Design the removable tray that holds 100 sample vials in an autosampler. Datum: the well floor, midway between two rear stops; y points forward, z up.

- Vials are 11.6 mm across and 34 mm high, in ten columns 17 mm apart, centred, and ten rows 20 mm apart from y = 16.3. Their undersides stand at z = 7.
- The well has sides at x = ±92.3, its front at y = 212.6, and its front corner at +x cut off by 14 mm at 45°. The rim is 14 mm high and flares out by 3 mm. The stops touch at x = ±45, y = 0.
- A needle pushes any vial down with up to 41 N.
- Its foot descends to z = 42, reaching 5.5 mm in front of and behind the vial's centre. Otherwise the arm passes at z = 62.
- The door's pane is at y = 234.
- Lifted out full with one hand, and never seated the wrong way round.
- Acid and caustic spills must drain to the rear.
- 1,200 a year.

A hundred identical pockets in something that meets acid and caustic points to one polypropylene moulding, and 1,200 a year carries the mould.

The body is 184 x 212 mm with 2 mm walls, and one corner is cut like the well's, so it seats one way only. Pockets are 21 mm deep and 11.9 mm wide, opening to 12.9 mm at the mouth. Vials drop in easily and stand 13 mm proud for the fingers.

Hung from the top face alone, the cups would let the tray sag under the needle. Each cup therefore runs on to the well floor as a ring: 41 N on the 45 mm² that its drain notch leaves is 0.9 MPa. Cup walls are 1.4 mm, thinner than the skin they join, to limit sink marks.

The hollow handle stands in front, over an arch that clears the well's rim, and tops out at z = 54, under the passing arm. A low arch in the rear skirt lets out what reaches the well floor. The finger arch's sides lean 4° so that the mould's halves shut without scraping.

Pockets with closed floors would miss the need to drain: an empty one would hold 2.5 mL of acid or caustic. Each floor therefore has a 4 mm hole, 3.5 mm behind the vial's centre so that it reaches past the vial's flat underside, and each ring a notch at the rear of its foot, 4 mm wide and 2 mm high. Up to 0.3 mL can still cling in the narrow gap round a vial until the vial is lifted out.

The part in FreeCAD (millimetres):

```python
"""Vial tray. The brief's datum lies at x = 0, y = 269.7, z = 38 here; the drip tray is the brief's well."""

import math
import FreeCAD as App
import Part
from FreeCAD import Vector

SHUT_OFF = 4  # mouldings: the lean of an opening's edge, where the mould's halves shut on each other
DECK_TOP = 36
VIAL_D = 11.6
VIAL_FLOOR = 45
VIAL_X = [17 * (k - 4.5) for k in range(10)]
VIAL_Y = [286 + 20 * k for k in range(10)]
TRAY_HALF, TRAY_Y, TRAY_TOP, TRAY_WALL, TRAY_KEY = 92, (270, 482), 66, 2, 14  # one front corner is cut off by TRAY_KEY
CUP_WALL = 0.7 * TRAY_WALL
FLOOR_HOLE, HOLE_BACK, RING_NOTCH = 4, 3.5, (4, 2)  # each pocket's drain: hole, its distance behind the vial's centre, notch's width and height
HANDLE_HALF, HANDLE_Y, HANDLE_Z, TRAY_ARCH = 55, (476, 503), (70, 92), (25, 5)
DRIP_TOP = 52
DRIP_WALL = 2
DRIP_FLOOR = DECK_TOP + DRIP_WALL


def outline(corners, level=0):
    """A wire at a level through corners (u, v), or (u, v, radius) where they are rounded."""
    points, runs = [Vector(c[0], c[1], level) for c in corners], []
    for k, (corner, here) in enumerate(zip(corners, points)):
        r = corner[2] if len(corner) > 2 else 0
        if not r:
            runs.append([here])
            continue
        back, on = (points[k - 1] - here).normalize(), (points[(k + 1) % len(points)] - here).normalize()
        half = back.getAngle(on) / 2
        runs.append([here + back * (r / math.tan(half)), here + (back + on).normalize() * (r / math.sin(half) - r),
            here + on * (r / math.tan(half))])
    edges = []
    for run, following in zip(runs, runs[1:] + runs[:1]):
        if len(run) == 3:
            edges.append(Part.Arc(*run).toShape())
        if (following[0] - run[-1]).Length > 1e-6:
            edges.append(Part.LineSegment(run[-1], following[0]).toShape())
    return Part.Wire(edges)


def grown(corners, by):
    """Rounded corners of a convex outline, given anticlockwise, moved outward."""
    points, out = [Vector(c[0], c[1], 0) for c in corners], []
    for k, here in enumerate(points):
        a = (here - points[k - 1]).normalize()
        b = (points[(k + 1) % len(points)] - here).normalize()
        p = here + Vector(a.y + b.y, -a.x - b.x, 0) * (by / (1 + a.dot(b)))
        out.append((p.x, p.y, corners[k][2] + by))
    return out


def pad(axis, corners, start, end):
    """Extrudes an outline along an axis: across x it holds (y, z), across y (x, z)."""
    way, turn = {
        "x": (Vector(1, 0, 0), App.Rotation(Vector(1, 1, 1), 120)),
        "y": (Vector(0, 1, 0), App.Rotation(Vector(1, 0, 0), 90)),
    }[axis]
    face = Part.Face(outline(corners))
    face.Placement = App.Placement(way * start, turn)
    return face.extrude(way * (end - start))


def places(shape):
    """Copies of a shape, one at each vial."""
    return [shape.translated(Vector(x, y, 0)) for y in VIAL_Y for x in VIAL_X]


def drafted(corners, start, end, draft):
    """A solid from rounded corners at start that narrows by draft toward end."""
    narrowed = grown(corners, -slope(draft, end - start))
    return Part.makeLoft([outline(corners, start), outline(narrowed, end)], True, True)


def box_corners(u0, u1, v0, v1, r):
    return [(u0, v0, r), (u1, v0, r), (u1, v1, r), (u0, v1, r)]


def slope(draft, run):
    return abs(run) * math.tan(math.radians(draft))


def tray_corners(rear):
    """The tray's plan, from its rear edge: the cut corner lets it in one way only."""
    front = TRAY_Y[1]
    return [(-TRAY_HALF, rear, 6), (TRAY_HALF, rear, 6), (TRAY_HALF, front - TRAY_KEY, 6), (TRAY_HALF - TRAY_KEY, front, 6), (-TRAY_HALF, front, 6)]


def tray_body(wall=0):
    """The vial tray and its handle as one solid, before the pockets; with wall, the room so far inside it."""
    def block(corners, top):
        solid = drafted(grown(corners, -wall), DRIP_FLOOR - bool(wall), top - wall, 1)
        return solid.makeFillet(3 - wall, [e for e in solid.Edges if e.BoundBox.ZMin > top - wall - 0.1])

    tray = block(tray_corners(TRAY_Y[0]), TRAY_TOP)
    handle = block(box_corners(-HANDLE_HALF, HANDLE_HALF, *HANDLE_Y, 6), HANDLE_Z[1])
    return tray.fuse(handle).removeSplitter()


def tray_pockets(wall=0):
    """The rooms for a hundred 12 x 32 vials; with wall, the cups round them."""
    r, deep = VIAL_D / 2 + 0.15 + wall, TRAY_TOP - VIAL_FLOOR
    return places(Part.makeCone(r, r + 0.5, deep, Vector(0, 0, VIAL_FLOOR - TRAY_WALL * bool(wall))))


def tray_feet(wall):
    """Each cup runs on down to the drip tray's floor as a ring, which takes the needle's thrust."""
    r, high, base = VIAL_D / 2 + 0.15, VIAL_FLOOR - TRAY_WALL - DRIP_FLOOR, Vector(0, 0, DRIP_FLOOR)
    foot = Part.makeCone(r + wall - 0.1, r + wall, high, base).cut(Part.makeCone(r + 0.1, r, high, base))
    return places(foot)


def tray_drains():
    """Each pocket drains by a hole that reaches past the vial's flat underside, and a notch at the rear of its ring; both widen downward."""
    r, (wide, high), ring = FLOOR_HOLE / 2, RING_NOTCH, VIAL_D / 2 + 0.15
    low, top = VIAL_FLOOR - TRAY_WALL - 1, VIAL_FLOOR + 1
    hole = Part.makeCone(r + 0.1, r, top - low, Vector(0, -HOLE_BACK, low))
    notch = drafted(box_corners(-wide / 2, wide / 2, -ring - CUP_WALL - 1, 1 - ring, 0.5), DRIP_FLOOR - 1, DRIP_FLOOR + high, 1)
    return places(hole) + places(notch)


def tray_arches():
    """The fingers go in under the hollow handle, over the drip tray's rim; spills run out by the arch in the rear skirt. Both run on outward."""
    (arch, high), low, under, rim = TRAY_ARCH, DRIP_FLOOR - 1, HANDLE_Z[0], DRIP_TOP + 3
    back, root, far, half = TRAY_Y[1] - 2 * TRAY_WALL, TRAY_Y[1] + 1, HANDLE_Y[1] + 80, HANDLE_HALF + 1
    foot = half + slope(SHUT_OFF, under - low)
    fingers = pad("x", [(back, low), (far, low), (far, under), (root + under - rim, under, 4), (root, rim), (back, rim)], -foot - 1, foot + 1)
    fingers = fingers.common(pad("y", [(-foot, low), (foot, low), (half, under), (-half, under)], back, far))
    spills = pad("y", [(-arch - 1, low), (arch + 1, low), (arch, DRIP_FLOOR + high, 2), (-arch, DRIP_FLOOR + high, 2)], TRAY_Y[0] - 80, TRAY_Y[0] + 3)
    return [fingers, spills]


tray = tray_body()
tray = tray.cut(tray_body(TRAY_WALL))
tray = tray.cut(tray_arches())
tray = tray.fuse(tray_pockets(CUP_WALL))
tray = tray.fuse(tray_feet(CUP_WALL))
tray = tray.cut(tray_pockets())
tray = tray.cut(tray_drains())

result = tray.removeSplitter()
Part.show(result)
```
